A steel cable duct lies open side down on a track's deck and must be held there, although people step on it and kick it. The duct is 326 mm wide and 50 mm high, with M4 threads in its roof 110 mm either side of its centre line. The deck has M5 threads 192 mm either side of that line, in two rows 60 mm apart, and the duct's M4 threads lie midway between these rows. A carriage with hoses slung under it passes 35 mm above the duct's roof. The holder must come off from above for cables to be changed; 120 are needed a year.

The duct itself carries the heel, so the holder only has to keep it down and in line. A hat section that straddles it does both. I laser cut and fold it from 1.9 mm DC01.

Inside it is 327 mm wide, which gives the duct 0.5 mm on each side, and 50 mm high, so that it sits on the roof. With its sheet it takes 1.9 mm of the 35 mm below the carriage, and the low screw heads little more.

Its feet reach out to 420 mm overall and take four M5 screws. Two M4 screws through the top stop the duct from sliding along. It is 200 mm long, and both rows of deck screws share a kick. All six screws are driven from above.

The model, in build123d:

```python
"""Duct saddle."""

from build123d import *

CLEAR = {4: 4.5, 5: 5.5, 6: 6.6, 8: 9, 10: 11, 12: 14, 16: 17.5}  # clearance holes
THIN = 1.9
DUCT_W = 326
DUCT_H = 50
DUCT_SCREW_X = (-110, 110)
SADDLE_W, SADDLE_L, SADDLE_PLAY = 420, 200, 0.5
SADDLE_HOLES = [(x, y) for x in (-192, 192) for y in (-30, 30)]


def folded(line, t):
    """The section of a folded sheet: the metal lies to the left of the line."""
    skin = [Vector(p) for p in line]
    ways = [(b - a).normalized() for a, b in zip(skin, skin[1:])]
    left = [Vector(-w.Y, w.X) for w in ways]
    other = [p + (a + b) * (t / (1 + a.dot(b))) for p, a, b in zip(skin, left[:1] + left, left + left[-1:])]
    with BuildSketch() as section:
        Polygon(*skin, *other[::-1], align=None)
        for k in range(1, len(skin) - 1):
            radii = (2 * t, t) if ways[k - 1].cross(ways[k]).Z > 0 else (t, 2 * t)
            for corner, radius in zip((skin[k], other[k]), radii):
                fillet(section.vertices().sort_by_distance(corner)[0], radius)
    return section.sketch


def hat(half, height, reach, t):
    """A hat section from its inside width and height, with feet out to reach."""
    return folded([(-reach, 0), (-half, 0), (-half, height), (half, height), (half, 0), (reach, 0)], t)


with BuildPart() as saddle:
    with BuildSketch(Plane.XZ):
        add(hat(DUCT_W / 2 + SADDLE_PLAY, DUCT_H, SADDLE_W / 2, THIN))
    extrude(amount=SADDLE_L / 2, both=True)
    with Locations(*SADDLE_HOLES):
        Hole(CLEAR[5] / 2)
    with Locations(*[(x, 0) for x in DUCT_SCREW_X]):
        Hole(CLEAR[4] / 2)

result = saddle.part
```
